The rear panel of a vacuum coater carries its fan, mains gear and hood hinges, whose torque is 6 N m. Places are x/z from the cabinet's middle and the bench: frames take M4 at ±123/70, ±123/320 and ±123/575; hinges M6 at ±57/586 and ±93/586, into a backing plate with M4 at ±105/555; a 92 mm fan (87 m³/h, M4 82.5 apart) centres on 0/300, a C14 inlet (27.5×47.5 cut-out) on 80/85, a rail takes M4 at -86/180 and 66/180, a wiring duct M4 at -70/305 and -70/355, an earth stud stands at 35/70 and M12 unions at 58/402, 86/402 and 39/50. Side panels stand at x ±143, and their top flanges, from x ±114.5 outward at z 602.5, slide out rearward past it; the hood hangs down to z 605, supplies at z 442 to 522 need air, and 300 are made yearly.

With frames on both sides and a backing plate behind the hinges, this panel can stay flat. I cut it from 1.52 mm steel by laser, which makes all its openings in one setting, and deburr the edges on both faces for the hands that wire it. Zinc plating, unlike paint, lets the earth stud earth the whole sheet.

The fan needs no separate guard: eleven slots, 4 mm wide with 3 mm bars between them, fill a circle of 88 mm. They open about 3270 mm², through which the fan's free-air flow of 0.024 m³/s would leave at 7.4 m/s; against the slots' resistance it moves less. Another 36 slots of 43 × 3 mm lie at the height of the supplies.

The sides end at x ±141, 2 mm inside the side panels. Each top corner is notched from x 112.5 outward and down to z 600.5, which leaves 2 mm beside and below the sliding flange. The top edge at z 603 stays 2 mm under the hood. Eight oblong holes take cable tie mounts.

The model, in CadQuery:

```python
"""Rear panel."""

from math import cos, radians, sin, sqrt
import cadquery as cq

SIDES = (-1, 1)  # left, right
CLEAR = {2: 2.4, 3: 3.4, 4: 4.5, 5: 5.5, 6: 6.6, 8: 9}  # clearance holes


def polar(r, angle):
    return r * cos(radians(angle)), r * sin(radians(angle))


def ring_of(r, count, start=0):
    return [polar(r, start + 360 * k / count) for k in range(count)]


def corners(u, v):
    return [(a * u, b * v) for a in SIDES for b in SIDES]


SKIRT = 23
PANEL = 1.52
SIDE_VENT = (43, 3)
SIDE_VENT_PITCH = (50, 10.2)
PANEL_FLANGE = 30
FRAME_X = 138
FRAME_TOP = 601
FLANGE_X = 123
PANEL_X = 144.5
DECK_TOP = FRAME_TOP + PANEL
PANEL_TOP = DECK_TOP + PANEL
REAR_SCREW_Z = (70, 320, 575)
REAR_SCREWS = [(s * FLANGE_X, z) for s in SIDES for z in REAR_SCREW_Z]
EXHAUST_AT = (-81, 109)
FAN_Z = 300
FAN_HOLES = corners(41.25, 41.25)
GUARD_R, GUARD_SLOT, GUARD_ROWS = 44, 4, range(-35, 36, 7)
REAR_VENT_Z = 500
REAR_VENTS = (4, 9)
INLET_AT = (80, 85)
INLET_HOLE = (27.5, 47.5)
EARTH_AT = (35, 70)
RAIL_AT = (-10, 180)
RAIL_SCREW_X = 76
DUCT_AT = (-70, 330)
DUCT_HOLES = ring_of(25, 2, 90)
DUCT_SCREWS = [(DUCT_AT[0] + u, DUCT_AT[1] + v) for u, v in DUCT_HOLES]
HOOD_HINGE_X = (-75, 75)
HOOD_HINGE_Z = 604
HOOD_HINGE_HOLES = corners(18, 18)
BASE_LEAF_HOLES = [(x + u, HOOD_HINGE_Z + v) for x in HOOD_HINGE_X for u, v in HOOD_HINGE_HOLES if v < 0]
BACKING_SCREWS = [(s * 105, 555) for s in SIDES]
BULKHEAD_D = 12.2
TUBE_R = 60
GAS_RISE = 17
EXHAUST_Z = 50
GAS_X = 72
GAS_Z = 385
GAS_PITCH = 14
GAS_PORTS = [(GAS_X + s * GAS_PITCH, GAS_Z) for s in SIDES]
BULKHEADS = [*[(x, z + GAS_RISE) for x, z in GAS_PORTS], (EXHAUST_AT[0] + 2 * TUBE_R, EXHAUST_Z)]  # vent gas, argon, exhaust
TIE_HOLE = (8, 4.8, 0.8)
TIES = {  # x and z, by the way of the bundle
    "X": {"live": (-20, 100), "rail right": (-5, 240)},
    "Z": {"neutral": (88, 180), "duct foot": (DUCT_AT[0], 268), "duct head": (DUCT_AT[0], 395),
          "rail left": (-103, 215), "feed plug": (-103, 150), "fan side": (68, 255)},
}


def rounded(width, height, r):
    return cq.Sketch().rect(width, height).vertices().fillet(r)


screws = [*REAR_SCREWS, *[(u, FAN_Z + v) for u, v in FAN_HOLES], EARTH_AT, *DUCT_SCREWS, *BACKING_SCREWS,
          *[(RAIL_AT[0] + s * RAIL_SCREW_X, RAIL_AT[1]) for s in SIDES]]

edge_x, bottom, top = FRAME_X + 3, SKIRT + 1, HOOD_HINGE_Z - 1
notch_x, notch_z = PANEL_X - PANEL_FLANGE - 2, PANEL_TOP - PANEL - 2  # the side panels' top flanges slide out through these

part = (
    cq.Workplane("XZ")
    .polyline([(-edge_x, bottom), (edge_x, bottom), (edge_x, notch_z), (notch_x, notch_z),
               (notch_x, top), (-notch_x, top), (-notch_x, notch_z), (-edge_x, notch_z)])
    .close()
    .extrude(PANEL)
    .edges("|Y and <Z")
    .fillet(2)
)

part = (
    part.pushPoints(screws).circle(CLEAR[4] / 2).cutBlind(PANEL)
    .pushPoints(BASE_LEAF_HOLES).circle(CLEAR[6] / 2).cutBlind(PANEL)
    .pushPoints(BULKHEADS).circle(BULKHEAD_D / 2).cutBlind(PANEL)
    .pushPoints([INLET_AT]).placeSketch(rounded(*INLET_HOLE, 1)).cutBlind(PANEL)  # IEC 60320 C14 inlet with switch
)

for rise in GUARD_ROWS:  # the fan's guard
    part = (
        part.pushPoints([(0, FAN_Z + rise)])
        .slot2D(2 * sqrt(GUARD_R ** 2 - rise ** 2), GUARD_SLOT)
        .cutBlind(PANEL)
    )

# Seats for tie mounts
length, width, r = TIE_HOLE
part = (
    part.pushPoints(list(TIES["X"].values())).placeSketch(rounded(length, width, r)).cutBlind(PANEL)
    .pushPoints(list(TIES["Z"].values())).placeSketch(rounded(width, length, r)).cutBlind(PANEL)
)

result = (
    part.center(0, REAR_VENT_Z)
    .rarray(*SIDE_VENT_PITCH, *REAR_VENTS)
    .slot2D(*SIDE_VENT)
    .cutBlind(PANEL)
)
```
